- A camera in a lifting robot looks straight up through a round opening in a steel plate, to read a code label on the cart above. A drive chain and cranks run under the same plate.
- This part closes the opening: it keeps dirt and fingers out, and lets the camera and its red lamps see through.
- The opening is 124 mm across. Four M4 threads surround it on a 168 mm circle, at 0°, 90°, 180° and 270°.
- The part lies on the plate's top, inside a fixed bearing ring of 220 mm bore and 26 mm height.
- It carries no load but a hand's push, and is wiped clean now and then.
- Indoors, 5 to 40 °C.
- 1,000 a year.

A flat clear disc is enough, so I cut it by laser from 3 mm acrylic sheet. It needs no mould, and the laser leaves a smooth edge.

The disc is 186 mm across. It overlaps the opening by 31 mm all round, which gives a broad seat, and stays 17 mm clear of the bearing ring.

Four holes take the M4 screws. They are 5 mm wide because acrylic grows more than steel: over 30 °C the 168 mm circle grows by about 0.3 mm more than the plate does, or 0.15 mm at each screw, and the holes leave 0.5. From hole to rim 6.5 mm of material remain, so the edge doesn't crack when the screws are tightened by hand. Nothing crosses the camera's view, since the screws stand 22 mm outside the opening.

The model, in CadQuery:

```python
"""Rack window. Keeps dirt and fingers out of the chain.."""

import cadquery as cq

PANE_T = 3
RACK_PANE, RACK_PANE_PCD = 186, 168  # for the camera that reads the rack's code
GUARD_HOLE = 5

result = (
    cq.Workplane("XY")
    .circle(RACK_PANE / 2)
    .polarArray(RACK_PANE_PCD / 2, 0, 360, 4)
    .circle(GUARD_HOLE / 2)
    .extrude(PANE_T)
)
```
